Four of these carry a drone's landing gear, packs and camera, 1.2 kg together, under a 2 mm hub plate by way of soft silicone grommets. Measured from the grommet's axis, which lies level, the plate's underside is 12 mm up; above the axis the plate has a 3.4 mm hole, and 7 mm to either side of it a slot of 4.3 mm across by 5.3 mm along the axis. The grommet is made for a 14 mm hole in a 5 mm wall and has 16.5 mm lips. Each hanger sees 17 N upward at a hard landing and 9 N downward in a 3 g pull-up; 120 a year.

The grommet settles the sheet: 5 mm thick, with a 14 mm hole. I laser cut the hanger from 6061 and anodise it. A ring of 20 mm outside leaves 3 mm round the hole and backs the grommet's 16.5 mm lips. Two such sides of 3 x 5 mm carry 9 N at 0.3 MPa.

Above the axis the ring runs up into a flat-topped block, 20 mm wide, which seats on the plate and takes the landing load in compression. An M3 hole is tapped down through the 5 mm between top and bore. An M3 x 6 screw through the plate uses 4 mm of it and stops short of the grommet.

One screw alone would let the hanger turn. Two tabs, 4 mm wide and at 14 mm centres, enter the slots and prevent it. They stand 1.8 mm high, so they end below the plate's upper face.

The model, in CadQuery:

```python
"""Rail hanger."""

import cadquery as cq

PLATE = 2
M3 = 3
ARM_Z = 236
CLAMP_H = 24
LOWER_Z = ARM_Z - CLAMP_H / 2 - PLATE  # underside of the lower plate
RAIL_Z = 210
HANGER_D, HANGER_T, HANGER_BORE = 20, 5, 14
HANGER_TAB_W, HANGER_TABS = 4, 14  # two tabs clock a hanger in the hub plate
SPIGOT_L = PLATE - 0.2  # height of the tabs, which end short of the plate's far face

top = LOWER_Z - RAIL_Z
tabs = (
    cq.Workplane("YZ")
    .pushPoints([(-HANGER_TABS / 2, top), (HANGER_TABS / 2, top)])
    .rect(HANGER_TAB_W, 2 * SPIGOT_L)
    .extrude(HANGER_T / 2, both=True)
    .edges("|X")
    .fillet(0.8)
)
hanger = (
    cq.Workplane("YZ")
    .moveTo(-HANGER_D / 2, 0)
    .threePointArc((0, -HANGER_D / 2), (HANGER_D / 2, 0))
    .lineTo(HANGER_D / 2, top)
    .lineTo(-HANGER_D / 2, top)
    .close()
    .moveTo(0, 0)
    .circle(HANGER_BORE / 2)
    .extrude(HANGER_T / 2, both=True)
    .union(tabs)
    .cut(cq.Workplane("XY").circle(M3 / 2).extrude(top))
)

result = hanger
```
